The front corners of our incubator cabinet hide the door's strut, lock and switch. Design the cover for one corner; it must come off with the cabinet in a stack.

Take x from the cabinet's middle, y back from its front and z up from its underside. The front frame's face is at y 1.2 and reaches x 532. The side wall's outer face is at x 533.8, and its opening runs from the front to y 56. Its pilot holes for 3.5 mm tapping screws are at y 66, z 23.5, 184.5, 345.5 and 506.5. Cabinets stack at a pitch of 530 mm.

A switch nut on the front frame reaches x 505, and a latch bracket on the side wall begins at y 79. A 12 mm door buffer presses on the cover's front at x 521, z 510, with up to 37 N. Expect water, ethanol and 1,200 pieces a year.

A simple angle covers both faces of the corner and unscrews from the side, where a stack leaves room. I laser-cut it from 1.2 mm DC01, bend it once and powder-coat it.

The front leg is 27 mm wide, from x 508 to 535. That gives the whole buffer a seat and stays 3 mm off the switch nut. The leg lies flat on the front frame, so the frame takes the 37 N and the thin sheet doesn't bend.

The side leg is 78 mm deep. It laps 22 mm over the wall behind the opening, which leaves room for the screw line, and ends 1 mm before the latch bracket.

At 529 mm high it has 0.5 mm free at each end, so the cabinet above never rests on it. Its four 4 mm holes are spaced evenly about mid-height. Turned end for end, the same piece therefore fits the opposite corner.

The model, in CadQuery:

```python
"""Post. Its origin is the corner's outer edge at mid-height: x 535, y 0, z 265 in the cabinet."""

import cadquery as cq

HEIGHT = 530
SKIN = 1.2
POST_FRONT = 27
POST_SIDE = 78
SCREW_Z = [HEIGHT / 2 + 161 * k for k in (-1.5, -0.5, 0.5, 1.5)]
POST_SCREWS = [(66, z) for z in SCREW_Z]
CLEAR = 4

BEND = 1.5 * SKIN  # bend radius at the middle of the sheet

post = (
    cq.Workplane("XY", origin=(0, 0, 0.5 - HEIGHT / 2))
    .polyline([
        (-POST_FRONT, 0),
        (0, 0),
        (0, POST_SIDE),
        (-SKIN, POST_SIDE),
        (-SKIN, SKIN),
        (-POST_FRONT, SKIN),
    ])
    .close()
    .extrude(HEIGHT - 1)
    .edges(cq.selectors.NearestToPointSelector((0, 0, 0)))
    .fillet(BEND + SKIN / 2)
    .edges(cq.selectors.NearestToPointSelector((-SKIN, SKIN, 0)))
    .fillet(BEND - SKIN / 2)
)

screw_holes = (
    cq.Workplane("YZ")
    .pushPoints([(y, z - HEIGHT / 2) for y, z in POST_SCREWS])
    .circle(CLEAR / 2)
    .extrude(POST_FRONT, both=True)
)

result = post.cut(screw_holes)
```
